- The user pushes, pulls and steers a loaded 500 kg truck with this part.
- It stands in two upright sockets, 465 mm apart between centres. Each has a 27.3 mm bore, 60 mm deep, and its floor is 240 mm above the ground. Take the socket floors as datum.
- An M8 screw comes up through each socket's floor and holds the part down. It threads into a steel plug, 22 mm across and 12 mm long, that is welded into each foot, flush with the end.
- The grip's top must lie 560 to 810 mm above the datum.
- The casters reach about 180 mm behind the sockets, and the user walks behind them. The grip may come back by up to 200 mm.
- A lifting column rises ahead of the sockets; stay out of its way.
- Worst load: a 400 N shove at the grip, forward or back.
- Indoor use, bare hands. It is taken off for shipping.
- Yearly need: 1,500.

One bent tube does the whole job: two uprights and a grip, with no joints. The sockets call for 26.9 mm tube, which slides in with 0.4 mm of play. Its 22.3 mm bore takes the 22 mm plugs for the screws.

The shove is shared by two uprights. At the socket's mouth the lever is 614 mm, so each sees 200 × 614 = 123 N·m. With a 2.3 mm wall the section modulus is 1,008 mm³ and the stress 122 MPa, about half the yield of S235.

The uprights rise 490 mm, then lean back 29° over another 210 mm. That brings the grip 102 mm towards the user and puts its top 687 mm above the socket floors.

All bends have a 60 mm centre-line radius, so one bending tool makes them. The shortest straight between bends is about 134 mm, ample for the bender's clamp. The tube is powder-coated.

The model, in CadQuery:

```python
"""Handle."""

import math

import cadquery as cq

LEG_Y = 232.5
HANDLE_D, HANDLE_T, HANDLE_R, HANDLE_RISE, HANDLE_SLANT, HANDLE_LEAN = 26.9, 2.3, 60, 490, 210, 29

lean = math.radians(HANDLE_LEAN)
knee = cq.Vector(0, 0, HANDLE_RISE)
top = knee + cq.Vector(-math.sin(lean), 0, math.cos(lean)) * HANDLE_SLANT
y = cq.Vector(0, LEG_Y, 0)
path = cq.Wire.makePolygon([y * -1, knee - y, top - y, top + y, knee + y, y]).fillet(HANDLE_R)

result = (
    cq.Workplane("XY", origin=(0, -LEG_Y, 0))
    .circle(HANDLE_D / 2)
    .circle(HANDLE_D / 2 - HANDLE_T)
    .sweep(path)
)
```
